- A vertical steel vacuum pipe, 28 mm outside with a 2 mm wall, is held near its lower end by a fixed arm. This part closes the arm's end around the pipe.
- Datum: the pipe's axis.
- The arm is 50 mm wide and 15 mm thick. Its end face is 0.5 mm from the axis, with a half-round seat of 28 mm diameter and two M4 threads, 12 mm deep, 19.5 mm to either side.
- Load: a bellows below pulls the pipe down with about 70 N under vacuum, and a vane pump shakes it.
- It must come off sideways, with the pipe in place.
- Dry, indoors, near room temperature. One in each machine, 20 a year.

The cap has to press the pipe into the arm's seat hard enough to stop it sliding. It is a block as wide and thick as the arm, 50 x 15 mm, profiled from 6061 flat bar and anodised.

Its half-round has the pipe's own 28 mm diameter. The face stops 0.5 mm short of the axis, as the arm's does, so a gap of 1 mm stays open and the screws squeeze the pipe, not each other's faces.

The back lies 20 mm from the axis, which leaves 6 mm of metal behind the pipe. Two 4.5 mm holes match the arm's threads, and M4 x 30 screws reach 9.5 mm into them. At 1 kN each, the screws press with 2 kN. With friction of 0.15 on both sides, that holds 600 N against the 70 N pull.

The part in CadQuery (millimetres):

```python
"""Stay cap."""

import cadquery as cq

CLEAR = {3: 3.4, 4: 4.5, 5: 5.5, 6: 6.6, 8: 9, 10: 11, 12: 13.5}
KF = {16: (30, 17.2, 20, 16), 25: (40, 26.2, 28, 24)}
STAY_W = 50
STAY_T = 15
STAY_CAP_T = 20
CAP_SCREW_YS = (-19.5, 19.5)

bearing_bore = cq.Workplane("XY").circle(KF[25][2] / 2).extrude(STAY_T / 2, both=True)

screw_holes = (
    cq.Workplane("YZ")
    .pushPoints([(y, 0) for y in CAP_SCREW_YS])
    .circle(CLEAR[4] / 2)
    .extrude(-STAY_CAP_T)
)

cap = (
    cq.Workplane("XY", origin=(-STAY_CAP_T, 0, 0))
    .box(STAY_CAP_T - 0.5, STAY_W, STAY_T, centered=(False, True, True))
    .cut(bearing_bore)
    .cut(screw_holes)
)

result = cap
```
